Rain must be kept off the door seal of an outdoor mechanism box, IP54, by a roof on walls 367 mm apart outside and 153 mm deep, whose tops fall 25 mm from back to front. From the top of the box's back, the door's face is 159 mm forward and its upper edge 35 mm down; the door is 377 mm wide and swings out and down about hinges at its foot, and a steel plate stands 28 mm behind the box, up to 18 mm below that top. The order is 1,500 a year, and our deburring drum takes only stiff pieces up to about 300 mm.

The roof is a single 1.9 mm mild steel sheet with a fold along its front and one along its back, laser-cut, bent and painted. It lies on the sloping walls, so it needs no shape of its own to shed water: it falls 25 mm in 153, about 9°, toward the front.

Water that clings to the underside runs forward with the slope, but wind can drive it back to the door's seal. The front edge is therefore folded down 6 mm, about 4 mm ahead of the door's face, and drips there. It ends 2 mm above the door; a lip 3 mm deeper would catch the door as it swings out.

At the back the sheet runs on by 16 mm and turns down 8 mm, which keeps drips off the rear wall. A width of 383 mm covers the door by 3 mm on each side. The folds also stiffen the long edges.

The piece is too long for the drum, so its cut edges get a 0.3 mm break by brush.

CAD program (build123d, mm):

```python
"""Box roof. It sheds water over the door. Origin under its middle, above the back."""

from math import atan2, cos, degrees, radians, sin
from build123d import *

BOX_T = 1.9
EDGE_BREAK = 0.3  # pieces that are too long or too limp for the tumbler have their cut edges brushed
DOOR_X = (-148, 229)


def polar(r, angle, about=(0, 0)):
    return about[0] + r * cos(radians(angle)), about[1] + r * sin(radians(angle))


def heading(a, b):
    return degrees(atan2(b[1] - a[1], b[0] - a[0]))


def outline(points, plane=Plane.XY):
    """A closed outline through (u, v) or (u, v, corner radius)."""
    with BuildSketch(plane) as sketch:
        with BuildLine():
            Polyline(*[p[:2] for p in points], close=True)
        make_face()
        for u, v, radius in (p for p in points if len(p) == 3):
            fillet(sketch.vertices().sort_by_distance((u, v, 0))[0], radius)
    return sketch.sketch


def bent(points, t, radius, plane=Plane.XY):
    """The section of a bent sheet: one face runs through the points, and the metal lies on its left."""
    ways = [heading(a, b) for a, b in zip(points, points[1:])]
    near, far = [points[0]], [polar(t, ways[0] + 90, points[0])]
    for point, before, after in zip(points[1:], ways, ways[1:]):
        turn = (after - before + 180) % 360 - 180
        near.append((*point, radius + t * (turn > 0)))
        far.append((*polar(t / cos(radians(turn / 2)), before + turn / 2 + 90, point), radius + t * (turn < 0)))
    return outline([*near, points[-1], polar(t, ways[-1] + 90, points[-1]), *far[::-1]], plane)


def break_edges(sheet, t, by, hole=0):
    """Breaks the cut edges of the piece that is open, and of its holes of one diameter; by 0, it stays as cut."""
    if by:
        cuts = sheet.faces().filter_by(GeomType.PLANE).filter_by(lambda face: 2 * face.area < t * face.outer_wire().length)
        rims = sheet.edges().filter_by(GeomType.CIRCLE).filter_by(lambda edge: abs(2 * edge.radius - hole) < 0.01)
        chamfer(cuts.edges().filter_by(lambda edge: edge.length > 1.1 * t) + rims, by)


edge = EDGE_BREAK

with BuildPart() as roof:
    extrude(bent([(16, -8), (16, BOX_T), (-168, BOX_T), (-168, -6)], BOX_T, 2, Plane.YZ), (DOOR_X[1] - DOOR_X[0]) / 2 + 3, both=True)
    break_edges(roof, BOX_T, edge)

result = roof.part
```
